The protective-earth wires of a wall-mounted car charger have to meet on its steel mounting plate. Design the piece they land on. It takes four M6 ring lugs, each under its own M6 x 8 screw and a washer 12 mm across and 1.6 mm thick, so that one wire can come off without loosening another. The largest wire is AWG6, 13.3 mm².

The plate is bare galvanised sheet, 2 mm thick, with two M4 threads 39 mm apart. From the point midway between them there is room for 39.2 mm one way along their line, 42 mm the other way, and 13 mm to either side.

Normally no current flows. In an earth fault it can be 10 kA until the breaker opens. Filtered but damp outdoor air passes over it at -25 to 40 °C. Each charger has two, so we need 6,000 a year.

Four lugs need four threads in a solid conductor, so I saw the bar from 16 x 8 mm brass, which drills and taps cleanly, and tin it against tarnish in the damp air. It is 78 mm long.

The M6 threads lie 7 and 32 mm to either side of the middle, with the fixing holes between them at 19.5 mm. That leaves 2 mm between each washer and its neighbour or the nearest counterbore. The counterbores are 9 mm wide and 4 mm deep, so an M4 pan head 3.1 mm high stays below the lugs.

An M6 x 8 screw reaches at most 8 - 1.6 = 6.4 mm into the bar. The bar is 8 mm thick, so it cannot push against the plate.

The weakest section is at a counterbore: 7 × 4 + 11.5 × 4 = 74 mm². Brass conducts about a quarter as well as copper, so this equals some 19 mm² of copper, more than the largest wire.

CAD program (OpenSCAD, mm):

```openscad
// Earth bar.

$fn = 96;

CLEAR_4 = 4.5;
LINK_W = 16;
LINK_T = 8;
LINK_SINK = 9;
EARTH_BAR_L = 78;
EARTH_WAYS = [-32, -7, 7, 32];
EARTH_FIXINGS = [-19.5, 19.5];

eps = 0.01;

// Cylinders along z, from one height to another.
module pegs(d, start, end, places = [[0, 0]]) {
    for (p = places)
        translate([p[0], p[1], start])
            cylinder(d = d, h = end - start);
}

difference() {
    translate([-LINK_W / 2, -EARTH_BAR_L / 2, 0])
        cube([LINK_W, EARTH_BAR_L, LINK_T]);
    pegs(6, -eps, LINK_T + eps, [for (y = EARTH_WAYS) [0, y]]);
    pegs(CLEAR_4, -eps, LINK_T + eps, [for (y = EARTH_FIXINGS) [0, y]]);
    pegs(LINK_SINK, LINK_T / 2, LINK_T + eps, [for (y = EARTH_FIXINGS) [0, y]]);
}
```
